Two spray heads have to stand above a greenhouse robot, one a side, and this part carries them. Heights count from its feet, x from the robot's centre line.

- It is welded to two foot plates at x = ±170, each with an 18 mm hole in its middle.
- Head brackets are welded to its rear. They put the heads' pivots at x = ±179, 438 mm up. A head weighs about 0.45 kg.
- An 8 mm hose and a 4 mm cable come up through each foot plate to each head. They must not hang outside, where crops would catch them, and should leave toward the rear, 250 to 300 mm up. Each leaves through a rubber bush, which fits a 14 mm hole, has a 12 mm bore and keeps it off the steel's edge.
- An 18 mm brace joins the two sides 131 mm up.
- People will grab it: 250 N forward at its highest point.
- Nothing may stand more than 700 mm above the feet.
- Constant mist; 100 a year.

Hose and cable must run inside, so the part is a tube, and one bent length avoids joints where hands will pull. I take 22 × 2 mm in S355. Its 18 mm bore matches the foot plates and passes the 8 mm hose beside the 4 mm cable.

The legs stand 340 mm apart and run into a half circle of 170 mm radius. That is nearly eight tube diameters, an easy bend, and it brings the crown to 559 mm, with the tube close to both head pivots.

Hose and cable leave through two 14 mm holes in the back of each leg, 259 and 294 mm up. The lower hole is the weakest section. Each leg takes 125 N at a lever of 300 mm, and the cut tube keeps about 260 mm³ of modulus, so it sees 145 MPa. At the foot it is 121 MPa. Yield is 355. The stress peaks higher at the hole's edge, which is to be tested.

CAD program (OpenSCAD, mm):

```openscad
// Arch.

$fn = 96;

TOWER_TOP = 809;
ARCH_D = 22;
ARCH_WALL = 2;
ARCH_R = 170;
ARCH_TOP = 1380;
CROWN_Z = ARCH_TOP - ARCH_D / 2 - ARCH_R;
FOOT_T = 6;
PAD_TOP = TOWER_TOP + FOOT_T;
ARCH_Z = PAD_TOP + FOOT_T;
ARCH_PORTS = [1080, 1115];
ARCH_PORT_D = 14;
SIDES = [1, -1];

leg = CROWN_Z - ARCH_Z;
eps = 1;

module tube_section() {
    difference() {
        circle(d = ARCH_D);
        circle(d = ARCH_D - 2 * ARCH_WALL);
    }
}

module tube() {
    for (s = SIDES)
        translate([s * ARCH_R, 0, 0])
            linear_extrude(height = leg)
                tube_section();

    translate([0, 0, leg])
        rotate([90, 0, 0])
            rotate_extrude(angle = 180, $fn = 192)
                translate([ARCH_R, 0])
                    tube_section();
}

difference() {
    tube();

    // hose and cable come out at the back
    for (z = ARCH_PORTS, s = SIDES)
        translate([s * ARCH_R, 0, z - ARCH_Z])
            rotate([-90, 0, 0])
                cylinder(d = ARCH_PORT_D, h = ARCH_D / 2 + eps);
}
```
